The last gear stage of a robot's wrist needs its small gear, which drives 70 teeth of module 1 at 44 mm centre distance. It sits on a plain ground shaft seat, 9.52 mm across, and stands against a bearing's inner ring of 10 mm bore; from that ring the seat is 18.5 mm long and the large gear's teeth lie at 3.5 to 18.5 mm, as two halves of 7.5 mm that each take one direction of turning. The pocket round it is 24 mm wide and 19.8 mm deep, it runs in grease, the torque reverses at up to 5.7 N m with no play allowed on the shaft, and the yearly need is 3,000.

Centre distance and module leave 2 × 44 − 70 = 18 teeth. The root circle is 15.5 mm, so there are 3 mm of steel over the bore. A keyway would take much of that, and a key has play, so the pinion is shrunk on. A 9.5 mm bore on the 9.52 mm seat gives roughly 140 MPa of pressure, which holds about 40 N m, seven times the peak.

At the peak the teeth carry 5.7 N m / 9 mm = 630 N, all on one 7.5 mm half: about 630 / 7.5 × 2.9 = 240 MPa of bending. Case-hardened 16MnCr5 bears that in both directions and keeps a tough core round the tight bore.

The teeth run from 3 to 19 mm and overlap the large gear by 0.5 mm at each end. Behind them a plain hub, 14 mm across and 3 mm long, rests on the bearing's inner ring and keeps the teeth clear of the outer one. The blank is turned, hobbed and hardened, and the bore is ground last.

The model, in CadQuery:

```python
"""Twist pinion. Its shaft lies along z; the face of the bearing's inner ring, the brief's datum, is at z = 58."""

import math
import cadquery as cq

BACKLASH = 0.04  # of the module, off each spur gear's teeth
YOKE_FRONT = 58
TWIST_PINION = (1, 18, 61, 77)  # module, teeth, start, end
TWIST_PINION_BORE = 9.5  # shrunk on its ground seat, it holds 40 N m: seven times the peak
HUB = 14
OUTSIDE = 20
LEAD = 0.3


def half_tooth(module, teeth, radius, pressure=20, backlash=BACKLASH):
    """Half the angle that an involute tooth takes up at a radius."""
    involute = lambda a: math.tan(a) - a
    base = module * teeth / 2 * math.cos(math.radians(pressure))
    return (math.pi / 2 - backlash) / teeth + involute(math.radians(pressure)) - involute(math.acos(min(base / radius, 1)))


def cut_teeth(blank, module, teeth, start, end):
    """Cuts the gaps of a spur gear; a tooth stands on +x."""
    pitch = module * teeth / 2
    root, tip = pitch - 1.25 * module, pitch + 1.1 * module
    foot = max(root, pitch * math.cos(math.radians(20)))
    middle = (foot + tip) / 2

    def flank(radius, hand):
        angle = math.pi / teeth - half_tooth(module, teeth, radius)
        return (radius * math.cos(angle), hand * radius * math.sin(angle))

    gap = (
        cq.Workplane("XY", origin=(0, 0, start))
        .moveTo(*flank(root, -1))
        .lineTo(*flank(foot, -1))
        .threePointArc(flank(middle, -1), flank(tip, -1))
        .lineTo(tip + module, 0)
        .lineTo(*flank(tip, 1))
        .threePointArc(flank(middle, 1), flank(foot, 1))
        .lineTo(*flank(root, 1))
        .close()
        .extrude(end - start)
    )
    for i in range(teeth):
        blank = blank.cut(gap.rotate((0, 0, 0), (0, 0, 1), (i + 0.5) * 360 / teeth))
    return blank


bore, hub, outside = TWIST_PINION_BORE / 2, HUB / 2, OUTSIDE / 2
module, teeth, start, end = TWIST_PINION

# A turned profile with a lead-in chamfer on each of its square outer corners
blank = (
    cq.Workplane("XZ")
    .polyline(
        [
            (bore + LEAD, YOKE_FRONT),
            (hub - LEAD, YOKE_FRONT),
            (hub, YOKE_FRONT + LEAD),
            (hub, start),
            (outside - LEAD, start),
            (outside, start + LEAD),
            (outside, end - LEAD),
            (outside - LEAD, end),
            (bore + LEAD, end),
            (bore, end - LEAD),
            (bore, YOKE_FRONT + LEAD),
        ]
    )
    .close()
    .revolve(360, (0, 0, 0), (0, 1, 0))
)

result = cut_teeth(blank, module, teeth, start, end)
```
